- One of two rear wheels on a toy's solid axle. The other wheel grips the floor. This one carries weight but must skid easily, or the toy couldn't turn.
- The axle's centre is 17 mm above the floor.
- Along the axle, measured from the bearing's end face: the 3 mm steel axle projects 11 mm and is knurled near its end; the tread should touch the floor at 8 mm.
- The wheel is fixed to the axle and must not rub on the bearing.
- Belly opening: 37 mm long, −1 to 15 mm along the axle.
- Load: 35 N with a child's hand on the toy.
- Needed: 100,000 a year, for smooth indoor floors.

Hard, smooth ABS slides on a floor far more easily than a soft tread, so the wheel has no tyre and no pattern. An axle height of 17 mm sets its diameter at 34 mm.

The tread is crowned. It is full size only in the middle, 0.3 mm lower near the edges and 0.9 mm lower at the corners. It rests on a narrow band at 8 mm and has no sharp edge to catch when it skids sideways. The crown is also where the mould parts, so both halves release.

Behind the tread the rim is at least 1.2 mm thick. A 1.5 mm web closes the outer side, and a 6.6 mm hub reaches in toward the bearing. The 2.97 mm bore is pressed on the knurled axle and is blind, so the axle's end stops the wheel with 0.2 mm left before the bearing.

The model, in FreeCAD:

```python
"""Smooth wheel. z runs outward along the axle from the hub's end, 0.2 mm beyond the bearing's end face.

WHEEL_X, HUB_X and AXLE_HALF are measured from the toy's middle, 21 mm inward of that face.
"""

import FreeCAD as App
import Part
from FreeCAD import Vector

SHAFT_D = 3
WHEEL_GRIP = 0.03
WHEEL_D, WHEEL_X, WHEEL_W = 34, 24, 10
HUB_D = 6.6
HUB_X = 21.2
AXLE_HALF = 32


def rear_wheel(tread):
    """A hub whose blind bore stops on the axle's end, a web on the outer side and a rim with this outline (radius, z)."""
    inner, outer = WHEEL_X - HUB_X, WHEEL_X + WHEEL_W - HUB_X
    bore, inside, end = (SHAFT_D - WHEEL_GRIP) / 2, min(r for r, _ in tread) - 1.2, AXLE_HALF - HUB_X
    outline = [(0, end), (bore, end), (bore, 0.3), (bore + 0.3, 0), (HUB_D / 2 - 0.2, 0), (HUB_D / 2, outer - 1.5), (inside - 0.2, outer - 1.5), (inside, inner), *tread, (0, outer)]
    points = [Vector(r, 0, z) for r, z in outline]
    profile = Part.Face(Part.makePolygon(points + points[:1]))
    return profile.revolve(Vector(0, 0, 0), Vector(0, 0, 1), 360)


r, z = WHEEL_D / 2, WHEEL_X - HUB_X

result = rear_wheel([(r - 0.9, z), (r - 0.3, z + 1), (r, z + WHEEL_W / 2), (r - 0.3, z + WHEEL_W - 1), (r - 0.9, z + WHEEL_W)])
Part.show(result)
```
